- Job: hold a forward-looking camera on top of a rescue buoy that is thrown into the sea and driven at 40 km/h.
- Datum: the camera's axis, starting at its front face.
- Camera: 20 diameter, 96 long, with a 7 mm cable from the middle of its back. It must be replaceable from the front.
- Light: a ring 27 across and 4 thick, fixed ahead of the front face. Its 2 mm lead runs aft, 11 off the axis.
- Seat: a flat webbing strap 50 wide, crossing beneath, its middle 50 aft of the camera's front face, its face parallel to the axis.
- Swimmers may fall against it, so no hard edges.
- Salt water and sunlight. One per buoy, 300 buoys a year.

The camera needs a grip that gives when it is hit. I mould the sleeve in chloroprene rubber, which stands seawater and weather, in a split mould round a stepped mandrel.

The bore is 19.4 mm for a 20 mm camera, so the rubber holds it by squeeze and needs no clamp. It is 96 mm deep. Behind it, 14 mm of rubber with an 8 mm cable hole stops the camera from being driven through.

A groove 2.4 mm wide beside the bore takes the light's lead, which would otherwise be pinched. In the neck behind the 30 mm nose 1.8 mm of rubber still covers it, and the nose is 1.5 mm wider than the light all round. But if it ended at the light's back, the light's hard rim would stand 4 mm ahead of the rubber, where a swimmer can fall on it. So the nose runs 5 mm further forward round the light, as a soft collar 27 mm inside and 33 mm outside, which ends 1 mm ahead of the light. The collar keeps its 33 mm for 3 mm behind the light's back, since on the 30 mm nose alone it would hang by 1.5 mm of rubber. The light slides out through it with the camera.

Behind the nose the body swells to 42 mm, for 11 mm of padding, and its back edge is rounded. A flat foot, 36 x 24 mm, gives the round body an area to glue to the strap, and stays within its width.

The model, in build123d:

```python
"""Pod sleeve."""

from build123d import *

POD_L = 110
POD_D = 42
POD_NOSE_D = 30
POD_NOSE_L = 50
POD_COLLAR_D, POD_COLLAR_L = 33, 5  # soft collar round the strobe, 1 longer than the strobe is thick
BEZEL_D = 27  # the strobe's ring
CAMERA_L = 96
POD_BORE = 19.4
STROBE_LEAD_D, STROBE_LEAD_R = 2, 11  # the strobe's lead lies in a groove beside the camera
POD_FOOT = 36, 24
X = Vector(1, 0, 0)
Z = Vector(0, 0, 1)
BASE = (Align.CENTER, Align.CENTER, Align.MIN)
TOP = (Align.CENTER, Align.CENTER, Align.MAX)
POD_CABLE_D = 7


def pod_body():
    """A barrel with a cuff at its nose, which widens into a collar round the strobe."""
    nose, collar, r = POD_NOSE_D / 2, POD_COLLAR_D / 2, POD_D / 2
    with BuildPart() as body:
        with BuildSketch(Plane.XZ):
            with BuildLine():
                Polyline((nose - 1, 13), (nose, 12), (nose, 6), (collar, 3), (collar, -POD_COLLAR_L), (0, -POD_COLLAR_L), (0, POD_L), (r - 10, POD_L))
                Spline((nose - 1, 13), (r - 3, 28), (r, POD_NOSE_L), tangents=((0.3, 1), (0, 1)))
                Line((r, POD_NOSE_L), (r, POD_L - 10))
                RadiusArc((r, POD_L - 10), (r - 10, POD_L), -10)
            make_face()
        revolve(axis=Axis.Z)
    return body.part


def pod_room():
    """For the camera, its cable, the strobe and the strobe's lead"""
    with BuildPart() as room:
        Cylinder(POD_BORE / 2, CAMERA_L, align=BASE)
        Cylinder(BEZEL_D / 2, POD_COLLAR_L, align=TOP)
        with BuildSketch():
            Circle(POD_CABLE_D / 2 + 0.5)
            SlotCenterPoint((0, STROBE_LEAD_R / 2), (0, STROBE_LEAD_R), STROBE_LEAD_D + 0.4)
        extrude(amount=POD_L)
    return room.part


with BuildPart() as sleeve:
    add(pod_body())
    with BuildSketch(Plane((POD_D / 2, 0, POD_NOSE_L), Z, -X)):  # the foot on the strap
        RectangleRounded(*POD_FOOT, 3)
    extrude(amount=POD_D / 4, taper=-5)
    add(pod_room(), mode=Mode.SUBTRACT)

result = sleeve.part
```
